Design the shelf that carries both circuit boards in a mini helicopter's nose. It lies between two side plates whose inner faces are 24 mm apart. Measure from its top face, x forward from the main shaft.

The plates, 1 mm thick, are fixed to it by 1.7 x 5 tapping screws at x 33.5, 53.5 and 68, 2.3 mm below the top face. On top a flight unit is stuck down with foam tape, 32 x 22 mm, centred at x 51.5. Below hangs the motor board, 56 x 23.6 x 1.6 mm, its upper face 7.1 mm down. Its holes are at (73.8, 5.2), (63, -9.1) and (28.4, 9), for 1.7 x 6 tapping screws from below. Connectors on it stand 5.2 mm high. The motor plugs come in through both side plates between x 36.5 and 50.5. Expect vibration and hard landings. 5,000 a year.

With screws from three directions and a flat top for tape, this is a moulding. I use PA6, which is tough, insulates and takes tapping screws well.

The deck is 53 x 24 mm and 1.2 mm thick, which leaves 7.1 - 1.2 - 5.2 = 0.7 mm over the connectors. Six bosses, 3.6 mm wide and 4.2 mm deep, take the side screws in 1.35 mm pilot holes, cored by a slide on each side. Ribs along the edges stiffen the deck only between the two front pairs of bosses. Further back they would stand in the way of the motor plugs.

Three stand-offs hang down to the board. They are 3.6 mm across at the tip and a little thicker at the root, for draft. Each has a pilot 5 mm deep for the 4.4 mm of screw that passes the board. Where bosses, ribs and stand-offs meet the deck, their roots are rounded by 0.4 mm. The stand-offs need it most: a hard landing bends them hardest there, and a sharp corner would start a crack.

The model, in CadQuery:

```python
"""Electronics carrier. Origin in its top face, over the main shaft's axis."""

import math

import cadquery as cq

PILOT = 1.35
FRAME_HALF = 12
CARRIER_X, CARRIER_Z, CARRIER_WALL, CARRIER_H, CARRIER_SCREWS_X = (26, 79), 74, 1.2, 4.2, (33.5, 53.5, 68)
CARRIER_SCREW_Z, CARRIER_BOSS = CARRIER_Z - 2.3, (3.6, 4.2)
CARRIER_PILOT_DEPTH = CARRIER_BOSS[1] + 0.1
ESC_T = 1.6
ESC_X = 54
ESC_Z = 65.3
ESC_HOLES = [(19.8, 5.2), (9, -9.1), (-25.6, 9)]
SIDES = (1, -1)

CARRIER_PILOTS = [(x, CARRIER_SCREW_Z - CARRIER_Z) for x in CARRIER_SCREWS_X]

(rear, front), wall = CARRIER_X, CARRIER_WALL
drop = CARRIER_Z - ESC_Z - ESC_T
root = wall / 3  # radius where bosses, ribs and stand-offs meet the deck

# its root is part of the profile, as one of the three runs into a rib
bend_x, bend_z = 1.95 + root, drop - wall - root + 0.02  # ends just inside the deck, for a clean join
stand_off = (
    cq.Workplane("XZ")
    .lineTo(1.8, 0)
    .lineTo(1.95, bend_z)
    .threePointArc(
        (bend_x - root * math.sqrt(0.5), bend_z + root * math.sqrt(0.5)),
        (bend_x, bend_z + root),
    )
    .lineTo(bend_x, drop - wall / 2)
    .lineTo(0, drop - wall / 2)
    .close()
    .revolve(360, (0, 0), (0, 1))
)

ribs = (
    cq.Workplane("XY")
    .pushPoints([(sum(CARRIER_SCREWS_X[1:]) / 2, s * (FRAME_HALF - wall / 2)) for s in SIDES])
    .rect(CARRIER_SCREWS_X[2] - CARRIER_SCREWS_X[1], wall)
    .extrude(-CARRIER_H, taper=0.6)
)
bosses = (
    cq.Workplane("XY")
    .pushPoints([(x, s * (FRAME_HALF - CARRIER_BOSS[1] / 2)) for x in CARRIER_SCREWS_X for s in SIDES])
    .rect(*CARRIER_BOSS)
    .extrude(-CARRIER_H, taper=0.6)
)

carrier = (
    cq.Workplane("XY", origin=((rear + front) / 2, 0, 0))
    .rect(front - rear, 2 * FRAME_HALF)
    .extrude(-wall)
    .edges("|Z")
    .fillet(0.6)
    .union(bosses.union(ribs))
)
roots = cq.selectors.BoxSelector(
    (rear + 1, wall / 2 - FRAME_HALF, -wall - 0.01),
    (front - 1, FRAME_HALF - wall / 2, -wall + 0.01),
)
carrier = carrier.edges(roots).fillet(root)

for x, y in ESC_HOLES:
    carrier = carrier.union(stand_off.translate((ESC_X + x, y, -drop)))
carrier = carrier.cut(
    cq.Workplane("XY", origin=(ESC_X, 0, -drop)).pushPoints(ESC_HOLES).circle(PILOT / 2).extrude(5)
)
for s in SIDES:
    carrier = carrier.cut(
        cq.Workplane("XZ", origin=(0, s * FRAME_HALF, 0))
        .pushPoints(CARRIER_PILOTS)
        .circle(PILOT / 2)
        .extrude(s * CARRIER_PILOT_DEPTH)
    )

result = carrier
```
